On the end of a turning feed unit, one gear has to stand still. Its 45 mm tube comes out through a ball bearing, and a rod tied to the ground holds it. Design the hub that joins tube and rod.

Measure outward from the bearing's outer face:
- the inner ring (bore 45, about 60 outside) needs a shoulder at 0; a circlip round it leaves 65 mm free;
- the turning cover ends at 6;
- a dial turning with the cover sweeps to within 50 mm of the axis, from 6.5 to 14.5;
- the tube ends at 51. It has 8.1 mm holes for M8 screws that must reach inside it: one at 19, and an opposed pair at 39, a quarter turn away.

The rod is 16 mm, radial, opposite the single hole, and removable. Peak torque is 90 N m. Outdoors; 20 a year.

The hub is a stepped ring in C45, turned, drilled and zinc plated, with a 45.05 mm bore to slide on the tube.

Its nose is 52 mm across and 11 long. It bears on the inner ring only, passes inside the circlip and carries the wide part 5 mm clear of the turning cover. The body is 96 mm across, which leaves 2 mm to the dial, and ends flush with the tube at 51.

Three radial M8 threads line up with the tube's holes. Their screws hold hub and tube together: 90 N m at the tube's surface is only 4 kN.

The rod enters a plain 16.25 mm hole at 31 mm. A thread cut on the rod would weaken it where it bends most, so an M8 screw from the end face presses on its side instead.

The model, in CadQuery:

```python
"""Torque hub. The bearing's outer face, 0 in the brief, lies at z = 289; z runs outward."""

import cadquery as cq

RUN = 0.05

FEED_BEARING = (273, 289)
HUB_KEY = 308
HUB_LOCK = 328
ROD_AT = -90
ROD_Z = 320


def radial(angle, d, z):
    """A round cutter from the axis out through the rim."""
    return (
        cq.Workplane("YZ")
        .circle(d / 2)
        .extrude(50)
        .rotate((0, 0, 0), (0, 0, 1), angle)
        .translate((0, 0, z))
    )


bore = (45 + RUN) / 2
hub = (
    cq.Workplane("XZ")
    .polyline([
        (bore, FEED_BEARING[1]),
        (52 / 2, FEED_BEARING[1]),
        (52 / 2, 300),
        (96 / 2, 300),
        (96 / 2, 338),
        (92 / 2, 340),
        (bore, 340),
    ])
    .close()
    .revolve(360, (0, 0, 0), (0, 1, 0))
)

# Tapped holes for the key and the lock screws
hub = hub.cut(radial(90, 8, HUB_KEY))
for a in (0, 180):
    hub = hub.cut(radial(a, 8, HUB_LOCK))

# Rod hole, and the tapped hole of its screw
hub = hub.cut(radial(ROD_AT, 16.25, ROD_Z))
ROD_SCREW = (
    cq.Workplane("XY", origin=(0, 0, 340))
    .polarArray(35, ROD_AT, 360, 1)
    .circle(8 / 2)
    .extrude(-14)
)
hub = hub.cut(ROD_SCREW)

result = hub
```
